When the crawler hangs on its hoist, a worker turns it by hand from behind. Give him something to hold, with gloves on. Allow 500 N in any direction at the grip; it is not a lifting or anchor point.

It fixes between two side plates, inner faces 80 mm apart. Call the front pair of plate holes zero, backward positive: 9 mm holes for M8 screws at 0 and 21 mm, on one level, reaching 10 mm past the plates. The plates end at 31. Wheels on both sides, 57 mm from the middle, reach back to 54, and fingers must stay behind them. A cover's edge hangs 30 mm above the holes.

Salt water and knocks. 300 a year.

A tube handle would need brackets to reach the plates, so I mill one flat loop from 16 mm thick 6061. Between the plates it is 80 mm wide, so it also ties their ends together.

The loop runs from 9 mm ahead of the front holes to 121 mm behind them, and the rear bar lies 55 mm behind the wheels. A gloved hand is about 100 mm wide. In a loop as narrow as the plates the opening would be 56 mm wide, some 44 mm too narrow, and take only two fingers. So from 3 mm behind the wheels the loop widens to 150 mm, which gives an opening 126 mm wide and 40 mm long. Ahead of the opening the handle is solid, because a hand on a side rail there would reach beside the wheels. The bar, the side rails and the shoulders that carry them are 12 mm wide.

An upward pull of 500 N may act at a corner of the bar, 52 mm behind the shoulder and 29 mm outside the solid part. If the shoulder on that side took it alone, its 12 x 16 mm would twist with 26 N m and bend with 15 N m: about 90 MPa together, well below yield.

Each side has two M8 threads, 13 mm deep. Between them a window of 40 x 26 mm saves weight and leaves 20 mm of metal for the threads. The corners of the wide part are rounded to 20 mm, those where it meets the narrow part to 8 mm, and a 1.5 mm chamfer runs along the edges of both faces.

The model, in build123d:

```python
"""Tail handle. A hand grip, for steering the crawler on its hoist; its front lies at y = 0."""

from build123d import *

SIDES = (-1, 1)
PITCH = {3: 0.5, 4: 0.7, 5: 0.8, 6: 1, 8: 1.25, 10: 1.5, 12: 1.75}  # ISO metric coarse
HALF_W = 40
HANDLE_Y = (370, 500)
HANDLE_T = 16
HANDLE_RAIL = 12
HANDLE_EDGE = 1.5
HANDLE_SCREW_Y = (379, 400)
GRIP_W, GRIP_Y = 150, 436  # the loop widens behind the wheels, for a gloved hand
ON_Z = (Align.CENTER, Align.CENTER, Align.MIN)
UP = (0, 0, 1)
RIGHT = (1, 0, 0)
BACK = (0, 1, 0)


def at(point, way=UP, x=None):
    """A place whose z axis points along way."""
    return Plane(point, x_dir=x or (BACK if way[0] else RIGHT), z_dir=way).location


def drill(points, way, d, depth):
    with Locations(*[at(p, way) for p in points]):
        Cylinder(d / 2, depth, align=ON_Z, mode=Mode.SUBTRACT)


def tap(points, way, d, depth, pitch=None):
    """A blind thread over its tap drill."""
    pitch = pitch or PITCH[d]
    drill(points, way, d, depth)
    drill(points, way, round(d - pitch + 0.01, 1), depth + 2 * pitch)


grip, root = HANDLE_Y[1] - GRIP_Y, HANDLE_SCREW_Y[1] + HANDLE_RAIL - HANDLE_Y[0]
middle = HANDLE_Y[1] - HANDLE_Y[0] - grip / 2  # of the wide part
with BuildPart() as handle:
    with BuildSketch() as plan:
        Rectangle(2 * HALF_W, middle, align=(Align.CENTER, Align.MIN))
        with Locations((0, middle)):
            RectangleRounded(GRIP_W, grip, 20)
        fillet(plan.vertices().filter_by(lambda v: v.Y > root and abs(abs(v.X) - HALF_W) < 0.01), 8)
        fillet(plan.vertices().group_by(Axis.Y)[0], 3)
        with Locations((0, middle)):
            RectangleRounded(GRIP_W - 2 * HANDLE_RAIL, grip - 2 * HANDLE_RAIL, 10, mode=Mode.SUBTRACT)
        with Locations((0, root / 2)):
            RectangleRounded(HALF_W, root - 16, 8, mode=Mode.SUBTRACT)
    extrude(amount=HANDLE_T / 2, both=True)
    chamfer(handle.faces().filter_by(Plane.XY).edges(), HANDLE_EDGE)
    for s in SIDES:
        tap([(s * HALF_W, y - HANDLE_Y[0], 0) for y in HANDLE_SCREW_Y], (-s, 0, 0), 8, 13)

result = handle.part
```
